The ball screw that lifts a wafer robot runs at its lower end in two 608 bearings, stacked in a base plate. They must not climb out of their seat. Datum: screw axis and the base plate's top.
- The seat is 22 in diameter, and the upper bearing lies level with the plate. Only its outer ring may be touched, from diameter 19 outward.
- The screw, 12 in diameter above the bearings, turns at up to 1980 rpm.
- The plate has three M3 threads, 9 deep, on a circle of 31 at 30, 150 and 270 degrees.
- If the arm is driven down onto an obstacle, the screw pushes the bearings up with 800 N at most.
- A shroud passes 27 from the axis, and the lift comes down to 66 above the plate.
- The bearings are changed from above.
- 20 a year.

A flat ring does this job: it lies on the plate and overlaps the bearing's outer ring. It is turned from 6061 bar, parted off at 4 mm and drilled.

The bore is 19. That covers the outer ring by 1.5 all round and stays off the inner ring, which turns with the screw. The screw itself passes with 3.5 clearance.

The 800 N push decides the screws. Shared by three it is 267 N each, and on the 5 mm2 of an M3 that makes 53 MPa, which any standard screw takes. M3 x 10 screws reach 6 mm into the plate's threads.

An outside diameter of 40 leaves 2.8 mm of metal beyond the 3.4 screw holes and seats the screw heads fully. It also keeps 7 mm away from the shroud. With the ball screw drawn and the three screws out, the cap lifts off and the bearings are free.

The model, in FreeCAD:

```python
"""Bearing cap."""

import FreeCAD as App
import Part
from FreeCAD import Vector
from math import cos, radians, sin

CLEAR = {2: 2.4, 2.5: 2.9, 3: 3.4, 4: 4.5, 5: 5.5, 6: 6.6, 8: 9, 12: 12.5}
ABUTMENTS = {"608": (12, 19), "6001": (16, 24), "7007": (42, 56)}  # shoulders that touch only the inner, and only the outer ring


def polar(r, angle):
    return r * cos(radians(angle)), r * sin(radians(angle))


def circle_of(r, count, start=0, centre=(0, 0)):
    return [(centre[0] + u, centre[1] + v) for u, v in (polar(r, start + k * 360 / count) for k in range(count))]


CAP_SCREWS = circle_of(15.5, 3, 30)
CAP_D = 40
CAP_T = 4
CENTRE = [(0, 0)]


def rounds(points, d, a, b):
    return [Part.makeCylinder(d / 2, b - a, Vector(u, v, a)) for u, v in points]


piece = rounds(CENTRE, CAP_D, 0, CAP_T)[0]
piece = piece.cut(rounds(CENTRE, ABUTMENTS["608"][1], 0, CAP_T))
piece = piece.cut(rounds(CAP_SCREWS, CLEAR[3], 0, CAP_T))

result = piece.removeSplitter()
Part.show(result)
```
